An end cap closes the open end of a gripper's jaw channel and needs a seal at the joint. Datum: middle of the cap's lower edge in the joint plane, Y across, Z up.

- Groove in the cap: 5 mm wide, 1.6 deep, U-shaped. Its middle line is 25.2 wide, has its base at Z 4.9 with 3.5 mm corners, and runs out at Z 26.2, where another gasket takes over.
- Housing: flat face, with the channel's openings reaching out to Y ±11.8 and down to Z 6.7. An M3 threaded hole opens in it at Y 0, Z 2.5.
- M2.5 screws cross the joint at Y ±14.5, Z 11.5.
- The cap seats metal to metal on the housing.
- Coolant spray outside, purge air up to 0.5 bar inside, 5 to 60 °C.
- The seal must stay in the cap while it is fitted.
- 3,000 a year.

Because the cap seats on metal, thickness alone sets the squeeze. A 2 mm sheet in the 1.6 mm groove gives 20%. Rubber needs somewhere to go, so the band is 3.4 mm wide in the 5 mm groove: 3.4 × 2 / (5 × 1.6) = 85% full.

It is cut from self-adhesive nitrile sheet of 50 Shore A with a steel-rule die. The adhesive holds it in the groove during fitting, and the flat U needs no mould. Its legs end at Z 26.2, level with the gasket above.

The band's outer edge at Y 14.3 would foul the screws, so each leg has a 2.5 mm round bite there. That is the weak spot: between the screw and the channel's opening only 13.25 − 11.8 = 1.45 mm of rubber lies on the housing. The M3 hole reaches up to Z 4.0, under the band's base, whose upper edge is at Z 6.6; there 6.6 − 4.0 = 2.6 mm is left.

The model, in build123d:

```python
"""Cap gasket, laid flat: X and Y here are the cap's Y (across) and Z (up). Z here is the thickness, from the housing's side at 0 to the groove's floor."""

from collections import namedtuple
from build123d import *

BODY_H = 38.5
HEAD_L = 96
TOP = 65.5
END = HEAD_L / 2
CAP_T = 8
CAP_H = TOP - BODY_H
CAP_SCREW_Y = 14.5
CAP_SCREW_Z = 11.5
CAP_TRACK_W, CAP_TRACK_Z, CAP_TRACK_R = 25.2, 4.9, 3.5  # middle line of the cap gasket
CAP_GASKET_W = 3.4
CAP_GASKET_T = 2
TOP_GASKET_T = 0.8
LEFT = (-1, 0, 0)
RIGHT = (1, 0, 0)
BOTH = (1, -1)
Drilled = namedtuple("Drilled", "at way d depth mouth", defaults=[0])
Tapped = namedtuple("Tapped", "at way d depth drilled")
END_FACES = ((END, LEFT), (-END, RIGHT))
CAP_THREADS = [Tapped([(x, j * CAP_SCREW_Y, BODY_H + CAP_SCREW_Z) for j in BOTH], way, 2.5, 6.5, 8.5) for x, way in END_FACES]
CAP_HOLES = Drilled([(0, j * CAP_SCREW_Y, CAP_SCREW_Z) for j in BOTH], RIGHT, 2.7, CAP_T)


def open_pocket(width, bottom, radius, top=CAP_H):
    """An outline on the end cap's inner face that runs out at the top, as (y, z)."""
    with BuildSketch() as s:
        with Locations((0, top)):
            Rectangle(width, top - bottom, align=(Align.CENTER, Align.MAX))
        fillet(s.vertices().group_by(Axis.Y)[0], radius)
    return s.sketch


def cap_track(width, top=CAP_H):
    """A band round the channel's mouth, as (y, z)."""
    with BuildSketch() as s:
        for grow, mode in ((width / 2, Mode.ADD), (-width / 2, Mode.SUBTRACT)):
            add(open_pocket(CAP_TRACK_W + 2 * grow, CAP_TRACK_Z - grow, CAP_TRACK_R + grow, top), mode=mode)
    return s.sketch


with BuildPart() as p:
    with BuildSketch():
        add(cap_track(CAP_GASKET_W, CAP_H - TOP_GASKET_T))
        with Locations(*[(y, z) for _, y, z in CAP_HOLES.at]):
            Circle(CAP_THREADS[0].d / 2, mode=Mode.SUBTRACT)
    extrude(amount=CAP_GASKET_T)

result = p.part
```
